At the inner end of an audio plug, a grounded sleeve and a live terminal are clamped together by a rod. This part goes between them. x = 0 is the end of the sleeve's lip, with +x pointing away from the sleeve.

- Lip: 5.6 mm outside, 4.7 mm bore, 1 mm long. A ground terminal 0.3 mm thick surrounds its foot and sends a tail 2.4 mm wide past this part, bending up from 3.55 mm off the axis.
- Rod: 3 mm, live, through the middle; must stay central.
- Live terminal: a 5.4 mm ring bearing at x 1.3. Its tail, 2.4 mm wide, rises 3.0 mm off the axis on the side opposite the ground tail, and must not turn.
- Surrounding tube: 10.2 mm bore.
- Clamp and pull: 50 N.
- Both terminals are soldered beside it by hand.
- 0.5 mm minimum insulation; 200,000 a year.

The soldering iron decides the material. Nylon could soften under the clamp while the live terminal is soldered, so this part is phenolic, which does not melt. It is compression moulded.

It is a cap 9.6 mm across with a 1.3 mm disc, more than twice the insulation required. A recess of 5.65 mm, 0.6 deep, centres it on the lip but stops 0.1 mm short of the ground terminal. The 3.05 mm hole centres the rod. Under 50 N the lip's ring of 7.3 mm² presses on it with 7 MPa.

A notch 2.6 mm wide lets the ground tail pass. On the opposite side two cheeks, 1.2 mm high and 1.8 mm thick, hold the live tail with 0.1 mm of play a side. The ground tail in its notch keeps the cap from turning, and the cheeks keep the live terminal from turning. The mould parts at the face that carries the cheeks, and there are no undercuts.

The model, in CadQuery:

```python
"""Rear insulator. A phenolic cap on the sleeve's lip. A notch takes the sleeve lug's tail and two cheeks the tip lug's, so that the tip cannot turn."""

import cadquery as cq

PLAY = 0.1
LIP_D = 5.6
ROD_D = 3
BUSH_PLAY = 0.05
DISC_D, DISC_T, RECESS_L, CHEEK_Y, CHEEK_H = 9.6, 1.3, 0.6, 2.6, 1.2
LUG_W = 2.4
SLEEVE_LUG = (7.1, LIP_D + 0.2)

hole, recess, notch = (ROD_D + BUSH_PLAY) / 2, (LIP_D + BUSH_PLAY) / 2, LUG_W + 2 * PLAY

# The disc, with the rim of the recess behind it
cap = (
    cq.Workplane("YZ")
    .circle(DISC_D / 2)
    .circle(hole)
    .extrude(DISC_T)
    .union(cq.Workplane("YZ").circle(DISC_D / 2).circle(recess).extrude(-RECESS_L))
)

# The cheeks, one on each side of the tip lug, trimmed to the disc's round
cheeks = (
    cq.Workplane("YZ", origin=(DISC_T, CHEEK_Y + DISC_D / 2, 0))
    .rarray(1, notch + 1.5 * CHEEK_H, 1, 2)
    .rect(DISC_D, 1.5 * CHEEK_H)
    .extrude(CHEEK_H)
    .intersect(cq.Workplane("YZ").circle(DISC_D / 2).extrude(DISC_D))
)

# The notch for the sleeve lug's tail
tail = cq.Workplane("XY", origin=(0, -SLEEVE_LUG[0] / 2 - DISC_D / 2, 0)).box(DISC_D, DISC_D, notch)

result = cap.union(cheeks).cut(tail)
```
